- The moving tool plate of a guided air cylinder; it joins three rods and carries the user's tooling.
- Datum: rod ends, all level, and the central axis. The fixed cap is 7.4 mm behind; keep at least 5 mm free for a spanner.
- Centre rod: 9.96 mm with M6 thread. Guide rods: 5.96 mm with M4 thread, at (13, -13) and (-13, 13); their bearings must decide their exact position.
- Tooling on a 22 mm circle: two M5 screws on the guides' diagonal, two 5 mm dowels on the other. Its centring ring is 14 mm outside, 11 mm inside and 3 mm high.
- M4 screws with 7 mm heads must pass at (13, 13) and (-13, -13).
- Loads: 1.6 kN on the axis, 0.4 N·m roll torque.
- Within 45 mm square and 12 mm thick. 5,000 a year.

Tooling and rod screws share the same small face, so the depths decide this part. It is milled from 6061-T6 plate and anodised; plate just above the finished 8 mm leaves little to cut away.

The centre recess is 14 mm wide and 3.3 mm deep. An extra-low M6 head, 10 mm wide and 3 mm high, sits inside the tooling's ring. With a 1 mm rod seat behind, the web is 3.7 mm thick. Shear round the head is 1,600/(π × 10 × 3.7) = 14 MPa.

The guide screws' heads sink into 7.5 mm recesses, 4.2 mm deep. Guide seats of 6.1 mm leave the rods 0.14 mm to settle in their bearings before tightening. Two 7.5 mm holes pass the M4 heads.

The outline is 39.5 mm square with three side slots. Their 1.1 mm inside corners can be cut with a 2 mm end mill.

Drawn in, the plate stops 6.4 mm from the fixed cap, pulled by up to 412 N at 10 bar. That can crush a finger, so the machine must guard this gap.

The model, in FreeCAD:

```python
"""Yoke. Tool face at z = 0; the rods come from +z, and their ends, the brief's datum, seat at z = 7."""

import math
import FreeCAD as App
import Part
from FreeCAD import Vector

EDGE = 0.3  # chamfer at the mouths of seats
BREAK = 0.15  # chamfer on the outlines and at the mouths of the other holes
WIDTH = 39.5
HALF = WIDTH / 2
PORT_FLAT = 35  # width of the flat faces at -y and +y
SHOULDER_R = 12  # the other two sides curve into them
CORNER_R = 0.5
DIE_R = 0.4
SLOTS = 3
SLOT_MOUTH = 5.5
SLOT_WIDTH = 6.5
SLOT_DEPTH = 5.5
SLOT_LIP = 1.6
BOLT_SQUARE = 26
GUIDE_CORNERS = [(s * BOLT_SQUARE / 2, -s * BOLT_SQUARE / 2) for s in (1, -1)]
SCREW_CORNERS = [(s * BOLT_SQUARE / 2, s * BOLT_SQUARE / 2) for s in (1, -1)]
ROD_D = 10
GUIDE_D = 6
YOKE_THICK = 8
YOKE_SLOT_R = 1.1  # inside corners of its slots
YOKE_RECESS_D = 14  # centres the tooling by a ring that passes round the screw's head
YOKE_RECESS_FREE = 0.3  # over the screw's head; the web under the head carries the end impacts
YOKE_SCREW_HEAD = 3
YOKE_RECESS_DEPTH = YOKE_RECESS_FREE + YOKE_SCREW_HEAD
TOOL_CIRCLE = 22
TOOL_THREAD = 5
TOOL_DOWEL_D = 5
ACCESS_D = 7.5  # passes the head of an M4 screw that mounts the cylinder right through
YOKE_SCREW_HOLE_D = 6.6
GUIDE_SCREW_HOLE_D = 4.3
GUIDE_RECESS_D = ACCESS_D
GUIDE_RECESS_DEPTH = 4.2
ROD_SEAT_DEPTH = 1
ROD_SEAT_D = ROD_D + 0.1
GUIDE_SEAT_D = GUIDE_D + 0.1  # floats, so that the bushes align the rods
TOOL_THREADS, TOOL_DOWELS = (
    [(x * TOOL_CIRCLE / 2 / math.hypot(x, y), y * TOOL_CIRCLE / 2 / math.hypot(x, y)) for x, y in corners]
    for corners in (GUIDE_CORNERS, SCREW_CORNERS)
)


def rims(part, z, *diameters):
    """The round edges of those diameters at height z."""
    level = [e for e in part.Edges if isinstance(e.Curve, Part.Circle) and abs(e.Curve.Center.z - z) < 0.001]
    return [edge for edge in level if any(abs(2 * edge.Curve.Radius - d) < 0.001 for d in diameters)]


def rounded_path(corners):
    """Edges along the (x, y, radius) corners, rounded at all but the two ends."""
    points = [Vector(x, y, 0) for x, y, r in corners]
    edges = []
    start = points[0]
    for i in range(1, len(points) - 1):
        corner, r = points[i], corners[i][2]
        back = (points[i - 1] - corner).normalize()
        ahead = (points[i + 1] - corner).normalize()
        inward = (back + ahead).normalize()
        half_angle = back.getAngle(ahead) / 2
        reach = r / math.tan(half_angle)
        middle = corner + inward * (r / math.sin(half_angle) - r)
        end = corner + ahead * reach
        edges.append(Part.LineSegment(start, corner + back * reach).toShape())
        edges.append(Part.Arc(corner + back * reach, middle, end).toShape())
        start = end
    edges.append(Part.LineSegment(start, points[-1]).toShape())
    return edges


def body_section():
    """The yoke's outline with its lipped T-slots."""
    drop = (WIDTH - PORT_FLAT) / 2
    side = HALF - math.sqrt(SHOULDER_R**2 - (SHOULDER_R - drop) ** 2)
    # The corner's arc touches the flat face and, at this angle, the shoulder
    turn = math.asin((HALF - CORNER_R - side) / (SHOULDER_R - CORNER_R))
    flat_end = HALF - SHOULDER_R + (SHOULDER_R - CORNER_R) * math.cos(turn)

    mouth, width = SLOT_MOUTH / 2, SLOT_WIDTH / 2
    flank = [
        (HALF, mouth, DIE_R),
        (HALF - SLOT_LIP, mouth, DIE_R),
        (HALF + mouth - width - SLOT_LIP, width, YOKE_SLOT_R),
        (HALF - SLOT_DEPTH, width, YOKE_SLOT_R),
    ]
    edges = []
    for i in range(SLOTS):
        end = flat_end if i == 1 else side
        path = [(HALF, -end, 0), *[(u, -v, r) for u, v, r in flank], *reversed(flank), (HALF, end, 0)]
        edges += [e.rotated(Vector(0, 0, 0), Vector(0, 0, 1), 90 * i) for e in rounded_path(path)]
    edges.append(Part.LineSegment(Vector(-flat_end, -HALF, 0), Vector(flat_end, -HALF, 0)).toShape())
    for sx in (1, -1):
        for sy in (1, -1):
            for x, y, r, a, b in (
                (HALF - SHOULDER_R, side, SHOULDER_R, 0, turn),
                (flat_end, HALF - CORNER_R, CORNER_R, turn, math.pi / 2),
            ):
                points = [
                    Vector(sx * (x + r * math.cos(t)), sy * (y + r * math.sin(t)), 0) for t in (a, (a + b) / 2, b)
                ]
                edges.append(Part.Arc(*points).toShape())
    return Part.Face(Part.Wire(Part.sortEdges(edges)[0]))


yoke = body_section().extrude(Vector(0, 0, YOKE_THICK))
outer_edges = [e for e in yoke.Edges if min(abs(e.CenterOfMass.z), abs(e.CenterOfMass.z - YOKE_THICK)) < 0.001]
yoke = yoke.makeChamfer(BREAK, outer_edges)
for places, d in (([(0, 0)], YOKE_SCREW_HOLE_D), (GUIDE_CORNERS, GUIDE_SCREW_HOLE_D), (SCREW_CORNERS, ACCESS_D),
                  (TOOL_THREADS, TOOL_THREAD), (TOOL_DOWELS, TOOL_DOWEL_D)):
    for x, y in places:
        yoke = yoke.cut(Part.makeCylinder(d / 2, YOKE_THICK, Vector(x, y, 0)))
yoke = yoke.cut(Part.makeCylinder(YOKE_RECESS_D / 2, YOKE_RECESS_DEPTH))
for x, y in GUIDE_CORNERS:
    yoke = yoke.cut(Part.makeCylinder(GUIDE_RECESS_D / 2, GUIDE_RECESS_DEPTH, Vector(x, y, 0)))
# Seats of the three rods
for places, d in (([(0, 0)], ROD_SEAT_D), (GUIDE_CORNERS, GUIDE_SEAT_D)):
    for x, y in places:
        yoke = yoke.cut(Part.makeCylinder(d / 2, ROD_SEAT_DEPTH, Vector(x, y, YOKE_THICK - ROD_SEAT_DEPTH)))
yoke = yoke.makeChamfer(EDGE, rims(yoke, 0, YOKE_RECESS_D) + rims(yoke, YOKE_THICK, ROD_SEAT_D, GUIDE_SEAT_D))
for z in (0, YOKE_THICK):
    yoke = yoke.makeChamfer(BREAK, rims(yoke, z, GUIDE_RECESS_D, ACCESS_D, TOOL_DOWEL_D, TOOL_THREAD))

result = yoke
Part.show(result)
```
